A bench coating machine has a low frame of steel tube. Above it lies a heavy plate that carries the rails and the chuck. This part holds the plate up at one of six points.

- Below: the flat top of a frame tube, 40 x 40 x 3, mild steel.
- Above: a steel pad, 80 x 50 x 10. Its underside lies 112 mm over the frame tube. It reaches 56 mm to one side of this part's axis and 24 mm to the other. The heavy plate is screwed down on the long side, 38 mm from the axis.
- All six pads are milled level in one set-up, after the finished frame has been stress-relieved in a furnace.
- Downward load: reckon with the whole machine, 128 kg, on one point.
- Sideways load: the travel drive can push with 2,100 N for a moment. Reckon with a third of it, 700 N, at the top of one point.
- Ventilated room, 18 to 28 °C, with solvent vapour.
- 360 a year.

The part must bridge 112 mm and stay stiff in every sideways direction. A length of square tube does this with two saw cuts. I use the frame's own 40 x 40 x 3 section in S235, so there is one stock size, and two of the post's walls stand over the side walls of the tube below.

The weight is no problem: 1,256 N on 419 mm², at the vent hole, is 3 MPa. It comes down at the plate's screws, 38 mm off the axis, so 1,256 N x 38 mm / 4,860 mm³ adds 10 MPa of bending. The sideways push matters more. As a cantilever, 700 N x 112 mm / 4,860 mm³ gives 16 MPa at the foot. All three together are 29 MPa, which is still low for this steel.

Both ends are welded shut, by the frame tube and by the pad. A 4 mm hole at mid-height in one wall lets the hot air out during welding and stress relief.

The saw's length tolerance is good enough, because the pads are milled level afterwards. The post is powder coated with the frame.

The part in CadQuery (millimetres):

```python
"""Post."""

import cadquery as cq

BOTTOM = 65
TUBE = 40
TUBE_WALL = 3
TUBE_R = 4
FOOT_PLATE_T = 8
SILL_Z = BOTTOM + FOOT_PLATE_T
SILL_TOP = SILL_Z + TUBE
BED_TOP, BED_T = 255, 20
BED_UNDER = BED_TOP - BED_T
PAD_T = 10
POST_H = BED_UNDER - PAD_T - SILL_TOP
VENT = 4


def square_bar(size, radius, length):
    return cq.Workplane("XY").rect(size, size).extrude(length).edges("|Z").fillet(radius)


def square_tube(length):
    bar = square_bar(TUBE, TUBE_R, length)
    return bar.cut(square_bar(TUBE - 2 * TUBE_WALL, TUBE_R - TUBE_WALL, length))


def make_post():
    vent = cq.Workplane("XZ", origin=(0, 0, POST_H / 2)).circle(VENT / 2).extrude(-TUBE)
    return square_tube(POST_H).cut(vent)  # vent for welding


result = make_post()
```
